The tilting camera head of a drone is heavy forward and downward, by about 255 g mm in all, and two of these parts inside its rear must balance it. Their common centre belongs 43 degrees above straight aft, seen about the tilt axis with the lenses level. They are bonded side by side against a cylindrical lining of 23.6 mm radius about the tilt axis, 21.5 mm wide. The lining ends 50 degrees above straight aft. The space beyond 14 mm from the axis is free there, up to the backs of the day cameras at 94 degrees. Cameras vary a little, so each head has to be trimmed while the adhesive is still soft. A magnetic encoder sits on the same axis. At two a head, 240 are needed a year.

Dense, non-magnetic metal far from the axis does most for its mass, so each weight is a piece of a ring in brass, which leaves the encoder alone. A flat profile can be laser cut from 5 mm sheet.

The outer edge follows the lining at 23.6 mm and slides along it. Centred at 43 degrees, a weight has 36 degrees of its arc bonded to the lining, and the upper 22 overhang the lining's end. With an inner radius of 15.5 mm and an arc of 58 degrees, the area is 160 mm² and the mass 6.8 g, centred 19 mm out: 130 g mm each.

The pair gives 260 g mm when aligned, 256 when set 20 degrees apart and 244 at 40 degrees. That is the limit: the upper weight then ends at 92 degrees, just short of the day cameras, with 16 degrees of its arc still on the lining. Sliding them apart or together trims the amount, and sliding both trims the direction. Side by side they take 10 mm of the lining's 21.5 mm width.

CAD program (build123d, mm):

```python
"""Balance weight; z runs along the tilt axis. Two are bonded to the head's lining (SPREADER), opposite the cameras. Slid together or apart before their glue sets, they trim the head."""

from build123d import *

HEAD_R = 26
HEAD_WALL = 1.6
WEIGHT = (15.5, 58, 5)
SPREADER = (-12.5, 9, 0.8)


def both(half):
    return (-half, half)


def outline(points, plane=Plane.XY, inset=0):
    with BuildSketch(plane) as sketch:
        Polygon(*points, align=None)
        if inset:
            offset(amount=-inset, kind=Kind.INTERSECTION)
    return sketch.sketch


def sector(radii, z, angles, mode=Mode.ADD):
    """A piece of a ring about z."""
    with BuildPart(mode=Mode.PRIVATE) as ring:
        revolve(outline([(radii[0], z[0]), (radii[1], z[0]), (radii[1], z[1]), (radii[0], z[1])], Plane.XZ.rotated((0, 0, angles[0]))), Axis.Z, angles[1] - angles[0])
    add(ring.part, mode=mode)


inner, arc, thickness = WEIGHT
with BuildPart() as weight:
    sector((inner, HEAD_R - HEAD_WALL - SPREADER[2]), (0, thickness), both(arc / 2))

result = weight.part
```
